On the flat lid of a robotic mower sit a keypad and a stop key, and this housing holds both. Heights are from the lid, distances from the keypad's centre. The keypad is a 42 x 15 mm stick-on membrane whose tail drops through a 14 x 3 mm slot in the lid; that path must stay dry. The stop key is 68 x 20 mm at its foot, narrows upward by 1° a side, and is centred 48 mm behind, with its top 30 mm up. A flange round its foot, 2 mm wide and 2 mm thick, has its upper side 13.5 mm up. The key travels 4 mm, and springs lift it with 11 N. Thread-forming screws, 3.5 x 13 mm, come up through the 3 mm lid at ±36 mm, 18 ahead and 22 behind. A foam gasket, 5 mm wide and squeezed from 3 to 2 mm, frames an area ±46 mm wide, from 30 ahead to 33 behind. The outer shell has a window round all this, 116 mm wide, from 32 ahead to 82 behind, 21 mm up, and it shifts 14 mm each way. Sun and rain; 8,000 a year.

Only the keypad needs a dry room, so I split the housing with an inner wall. The front room stands on the gasket; the rear one, round the stop key, is open below, so rain that passes the key runs out again.

It is moulded in ASA, which stands sun unpainted, with 2.5 mm walls. The body stays 16 mm high, below the shell's window, and only a smaller raised bezel and the key come up through it, so the moving shell clears them. The tightest place is the bezel's front, when the shell has shifted its full 14 mm back. With the front as far from the keypad's centre as the rear, only 0.3 mm would be left there, and moulding tolerances and the screws' play can use that up; so the front stands 1.5 mm nearer, which leaves 1.8 mm. The bezel reaches 30 mm, and its keypad recess is 4 mm deep and open to the front to drain.

A collar guides the key with 0.28 mm a side, and the deck's underside holds it against its springs. Four bosses stand directly on the lid, so the screws clamp plastic on plastic and the foam keeps its 2 mm.

The part in FreeCAD (millimetres):

```python
"""Console. The keypad's room stands on the gasket, and its recess drains to the front; the stop key's room is open below.

The lid's top lies at z = 262 and the keypad's centre at y = 4; ahead is -y."""

import math
import FreeCAD as App
import Part
from FreeCAD import Vector

COVER_WALL = 2.5
DRAFT = 1
BOSS_D = 7.6
PILOT_D = 2.8
FOAM_GAP = 2
LID_TOP = 262
CONSOLE_HALF, CONSOLE_TOP = ((46, -26, 10), (44, 68, 8)), 278
CONSOLE_SCREWS, DRY_HALF = ((36, -14), (36, 26)), (CONSOLE_HALF[0], (44.7, 37, 4))  # the sealed room under the keypad
KEYPAD_Y, KEYPAD_SIZE, KEYPAD_TOP, KEYPAD_SLOT = 4, (42, 15), 292, (14, 3)
STOP_Y = 52
STOP_SIZE = (68, 20)
STOP_COLLAR_Z = 282


def mirrored(half):
    """The corners of a half outline, and those across x = 0."""
    return [*half, *((-x, *rest) for x, *rest in reversed(half))]


def pairs(spots):
    """Each place, and its twin across x = 0."""
    return [(side * x, *rest) for x, *rest in spots for side in (1, -1)]


def oblong(width, length, radius=0, x=0, y=0):
    return [(x + i * width / 2, y + j * length / 2, radius) for i, j in ((-1, -1), (1, -1), (1, 1), (-1, 1))]


def legs(points, k):
    """The directions into and out of the corner k."""
    return (points[k] - points[k - 1]).normalize(), (points[(k + 1) % len(points)] - points[k]).normalize()


def outline(corners, z, grow=0):
    """A wire at height z through the anticlockwise corners, rounded by their radii and moved outward by grow."""
    points = [Vector(x, y, z) for x, y, _ in corners]
    bends = []
    for k, (_, _, radius) in enumerate(corners):
        into, out = legs(points, k)
        tip = points[k] + (into + out).cross(Vector(0, 0, 1)) * (grow / (1 + into.dot(out)))
        if radius:
            radius += grow
            half = into.getAngle(out) / 2
            reach = radius * math.tan(half)
            middle = tip + (out - into).normalize() * (radius * (1 / math.cos(half) - 1))
            bends.append((tip - into * reach, middle, tip + out * reach))
        else:
            bends.append((tip,))
    edges = []
    for bend, following in zip(bends, bends[1:] + bends[:1]):
        if len(bend) > 1:
            edges.append(Part.Arc(*bend).toShape())
        edges.append(Part.LineSegment(bend[-1], following[0]).toShape())
    return Part.Wire(edges)


def drafted(corners, start, end, grow=0, draft=DRAFT):
    """The outline, extruded from start to end; it narrows on the way by the draft angle."""
    tip_grow = grow - abs(end - start) * math.tan(math.radians(draft))
    return Part.makeLoft([outline(corners, start, grow), outline(corners, end, tip_grow)], True, True)


def rounds(spots, start, end, d, draft):
    """A boss or a hole at each spot, d across at start and narrowing toward end."""
    length = end - start
    tip = d / 2 - length * math.tan(math.radians(draft))
    return [Part.makeCone(d / 2, tip, length, Vector(x, y, start)) for x, y in spots]


def top_edges(shape, z):
    """The edges that lie at the height z."""
    return [e for e in shape.Edges if abs(e.CenterOfMass.z - z) < 1e-4]


FOAM_TOP = LID_TOP + FOAM_GAP

plan, bezel, key = mirrored(CONSOLE_HALF), oblong(60, 36.5, 9, 0, KEYPAD_Y + 0.75), oblong(*STOP_SIZE, 3, 0, STOP_Y)  # the bezel's front stands back, clear of the shifting shell
pad = oblong(KEYPAD_SIZE[0], KEYPAD_SIZE[1] + 20, 3, 0, KEYPAD_Y - 10)

console = drafted(plan, FOAM_TOP, CONSOLE_TOP, draft=2)
console = console.makeFillet(3, top_edges(console, CONSOLE_TOP))
console = console.fuse(drafted(bezel, CONSOLE_TOP - 1, KEYPAD_TOP, draft=12)).removeSplitter()
console = console.makeFillet(2.5, top_edges(console, KEYPAD_TOP))
console = console.cut(drafted(pad, KEYPAD_TOP - 4, KEYPAD_TOP, 0.3, -12))
console = console.fuse(drafted(key, CONSOLE_TOP - 1, STOP_COLLAR_Z, 2.4, 2))  # the collar that guides the key

room = drafted(plan, FOAM_TOP, CONSOLE_TOP - COVER_WALL, -COVER_WALL, 2)
room = room.cut(drafted(oblong(100, 2.2, 0, 0, DRY_HALF[1][1] - COVER_WALL / 2), CONSOLE_TOP, FOAM_TOP, draft=0.6))
room = room.fuse(drafted(bezel, CONSOLE_TOP - COVER_WALL - 1, KEYPAD_TOP - COVER_WALL, -2, 12))
room = room.cut(drafted(pad, KEYPAD_TOP - 4 - COVER_WALL, KEYPAD_TOP, 2.4, -3))
console = console.cut(room)

console = console.cut(drafted(oblong(*KEYPAD_SLOT, 0, 0, KEYPAD_Y), KEYPAD_TOP - 7, KEYPAD_TOP - 4, draft=0))  # for the keypad's tail; the keypad's adhesive seals it
console = console.cut(drafted(key, CONSOLE_TOP - COVER_WALL, STOP_COLLAR_Z, 0.25))
console = console.fuse(rounds(pairs(CONSOLE_SCREWS), LID_TOP, CONSOLE_TOP - COVER_WALL, BOSS_D, -DRAFT))
console = console.cut(rounds(pairs(CONSOLE_SCREWS), LID_TOP, CONSOLE_TOP - COVER_WALL, PILOT_D + 0.1, 0.6))

result = console.removeSplitter()
Part.show(result)
```
